- Gives a robotic mower's driven wheel its grip on wet grass, on slopes to 45% and across them.
- 12,000 a year.
- Datum: wheel centre; z along the axle, outward.
- Rim of glass-filled polypropylene: 105.5 mm radius at z = +15, 105.2 at z = -15, with flat ends there.
- A wheel cover of 101.2 mm radius, 102 over its snap bead, sits at the outer face, and must come off freely.
- The axle runs 121 mm above firm ground.
- Room: 50 mm wide in all.
- Load: 4.4 N·m steady drive, 15 N·m peak; mower 14.7 kg.
- It must not mark paving or tear turf. Sun, water, 0 to 50 °C.

A separate tyre would need stretching on and could creep round under 15 N·m. I mould TPE straight onto the rim, where it bonds. The peak pulls with 15 / 0.1055 = 142 N on nearly 20,000 mm² of joint, under 0.01 MPa. A lip at each side reaches down to 103.5 mm radius and grips the rim's ends, so a side load doesn't rest on the bond alone. The lip also clears the cover by 2.3 mm, and the cover's bead by 1.5 mm on its way out.

The band is 7 mm thick and 34 mm wide. From it 28 lugs rise 8.5 mm to the 121 mm radius that the axle height asks for. They taper toward the tip, so they leave the mould and shed mud.

The lugs alternate. Straight ones push forward, set by turns to the outer and the inner edge. Between them stand lugs slanted 21° one way and then the other, which also hold the wheel against sliding sideways on a cross slope.

CAD program (build123d, mm):

```python
"""Wheel tread."""

import math
from build123d import *

LEAST_DRAFT = 0.6
WHEEL_R = 121
TREAD_R = 112.5
WHEEL_RIM_R = 105.5
WHEEL_COVER_R = 103  # the room kept for the cover, which is smaller
TREAD_HALF = 17
LUG_GROUPS, LUG_PHASE, LUG_ROOT, LUG_TIP, LUG_SLANT, LUG_REACH = 7, 190, 7, 4.6, 21, 13


def tan(degrees):
    return math.tan(math.radians(degrees))


def hand(corners):
    """1 if the corners run counterclockwise, else -1."""
    return 1 if sum(a[0] * b[1] - a[1] * b[0] for a, b in zip(corners, [*corners[1:], corners[0]])) > 0 else -1


def outline(corners, plane=Plane.XY):
    """A face through the corners (u, v) or (u, v, radius)."""
    corners = corners[::hand(corners)]
    spots, runs = [Vector(c[0], c[1]) for c in corners], []
    for k, corner in enumerate(corners):
        here, radius = spots[k], corner[2] if len(corner) > 2 else 0
        back, on = (spots[k - 1] - here).normalized(), (spots[(k + 1) % len(spots)] - here).normalized()
        half = math.radians(back.get_angle(on)) / 2
        runs.append([here + back * (radius / math.tan(half)), here + (back + on).normalized() * (radius / math.sin(half) - radius), here + on * (radius / math.tan(half))] if radius > 0 else [here])
    edges = []
    for run, following in zip(runs, runs[1:] + runs[:1]):
        edges += [Edge.make_three_point_arc(*run)] if len(run) == 3 else []
        edges += [Edge.make_line(run[-1], following[0])] if (run[-1] - following[0]).length > 1e-6 else []
    return plane * Face(Wire(edges))


def profile(corners):
    """A face through (radius, z) corners, to revolve about Z."""
    return outline(corners, Plane.XZ)


WHEEL_RIM_HALF = TREAD_HALF - 2
LUG_PITCH = 90 / LUG_GROUPS


def wheel_rim_flank():
    return [(WHEEL_RIM_R - 2 * WHEEL_RIM_HALF * tan(LEAST_DRAFT), -WHEEL_RIM_HALF), (WHEEL_RIM_R, WHEEL_RIM_HALF)]


def tread_lug(z0, z1, slant=0):
    """A lug on the X axis, from z0 to z1 across the tread."""
    root, lean = TREAD_R - 3, z0 * tan(slant)
    with BuildPart() as lug:
        extrude(outline([(root, lean - LUG_ROOT / 2 - 0.4), (WHEEL_R + 1, lean - LUG_TIP / 2), (WHEEL_R + 1, lean + LUG_TIP / 2), (root, lean + LUG_ROOT / 2 + 0.4)], Plane.XY.offset(z0)),
                (z1 - z0) / math.cos(math.radians(slant)), dir=(0, tan(slant), 1))
        revolve(Rot(0, 0, -30) * profile([(root - 1, z0), (WHEEL_R - 1, z0 + 1.4), (WHEEL_R, z0 + 2.6), (WHEEL_R, z1 - 2.6), (WHEEL_R - 1, z1 - 1.4), (root - 1, z1)]), Axis.Z, 60, mode=Mode.INTERSECT)
    return lug.part


half, lip = TREAD_HALF, WHEEL_COVER_R + 0.5
lugs = [tread_lug(-LUG_REACH, LUG_REACH, LUG_SLANT), tread_lug(-4, half - 0.6), tread_lug(-LUG_REACH, LUG_REACH, -LUG_SLANT), tread_lug(0.6 - half, 4)]
with BuildPart() as tread:
    revolve(profile([(lip, -half), (TREAD_R - 0.8, -half), (TREAD_R, 0.8 - half), (TREAD_R, half - 0.8), (TREAD_R - 0.8, half), (lip, half), (lip, WHEEL_RIM_HALF), *wheel_rim_flank()[::-1], (lip, -WHEEL_RIM_HALF)]), Axis.Z)
    add([Rot(0, 0, LUG_PHASE + LUG_PITCH * (k - 1)) * lugs[k % 4] for k in range(4 * LUG_GROUPS)])

result = tread.part
```
